A plasma cleaner's work coil, 5 mm copper tube wound to 88 mean radius at a pitch of 15, has to be kept in shape and off the glass tube inside it, which can be 164 across. This part does so along a line 15° in from either end of the winding, where six turns cross it, the first 17.5 and the last 92.5 from one of two support plates that stand 120 apart; M3 screws come through the plates at radius 92 and reach 10 in. Two a machine make 600 a year, each may have to bear the coil's whole 4 N, at 10 MHz, 125 V between turns and 60 °C, and there is room out to radius 110. A third comb, with notches of its own, holds the coil 120° round from both.

Turns at different voltages need an insulating spacer that sets their pitch, so this is a strip of G10, routed from 10 mm sheet, with six notches 15 apart.

It spans radius 84 to 98. The notches open inward and end at 90.5, the outside of the copper, so the strip is pushed on from outside and its teeth stand 1.5 inside the coil, between copper and glass. Along the radius, a notch stops the copper only from moving outward; the three combs together centre the coil, and so keep it off the glass. A notch is 5.3 wide: over 10 mm the winding climbs 10 × 15 / (2π × 88) = 0.27, which a 5.0 notch would not allow.

The first notch lies 17.5 from one end and the last 27.5 from the other. Turned end for end, the strip therefore fits near either end of the winding.

M3 threads 11 deep enter both ends, and the nearer drilling stops 2.3 short of a notch. Behind the notches 7.5 × 10 remains: 4 N × 120 / 4 / 94 mm³ = 1.3 MPa.

The part in FreeCAD (millimetres):

```python
"""End comb. The origin is on the screws' axis, 92 from the coil's, midway between the plates; x points away from the coil's axis and z runs along the strip."""

import FreeCAD as App
import Part
from FreeCAD import Vector

Z = Vector(0, 0, 1)
NZ = Vector(0, 0, -1)
PITCH = {3: 0.5, 4: 0.7, 5: 0.8}
COIL_R = 88
COIL_PITCH = 15
COIL_TURNS = 5.75
COIL_TUBE = 5
COIL_L = COIL_PITCH * COIL_TURNS
COMB_L, COMB_W, COMB_IN, COMB_OUT, COMB_SCREW_R, COMB_TAPPED = 120, 10, 84, 98, 92, 11
COMB_ANGLES = (105, 225, 345)


def drill(shape, points, way, d, depth):
    return shape.cut([Part.makeCylinder(d / 2, depth, p, way) for p in points])


def tap(shape, points, way, d, depth):
    """Blind coarse threads, drilled three pitches deeper."""
    shape = drill(shape, points, way, d, depth)
    return drill(shape, points, way, d - PITCH[d], depth + 3 * PITCH[d])


def slot(z):
    """A round-ended slot through the strip, open at its inner edge."""
    r = (COIL_TUBE + 0.3) / 2
    y = -COMB_W / 2
    edge = COMB_IN - COMB_SCREW_R
    start = edge - COIL_TUBE
    tip = edge + COIL_R - COMB_IN + COIL_TUBE / 2
    a = Vector(start, y, z - r)
    b = Vector(tip - r, y, z - r)
    c = Vector(tip - r, y, z + r)
    d = Vector(start, y, z + r)
    wire = Part.Wire([
        Part.LineSegment(a, b).toShape(),
        Part.Arc(b, Vector(tip, y, z), c).toShape(),
        Part.LineSegment(c, d).toShape(),
        Part.LineSegment(d, a).toShape(),
    ])
    return Part.Face(wire).extrude(Vector(0, COMB_W, 0))


angle = COMB_ANGLES[0]

first = (angle - 90) / 360 * COIL_PITCH - COIL_L / 2
strip = Part.makeBox(COMB_OUT - COMB_IN, COMB_W, COMB_L,
                     Vector(COMB_IN - COMB_SCREW_R, -COMB_W / 2, -COMB_L / 2))
strip = strip.cut([slot(first + k * COIL_PITCH) for k in range(round(COIL_TURNS))])
strip = tap(strip, [Vector(0, 0, -COMB_L / 2)], Z, 3, COMB_TAPPED)
strip = tap(strip, [Vector(0, 0, COMB_L / 2)], NZ, 3, COMB_TAPPED)

result = strip
Part.show(result)
```
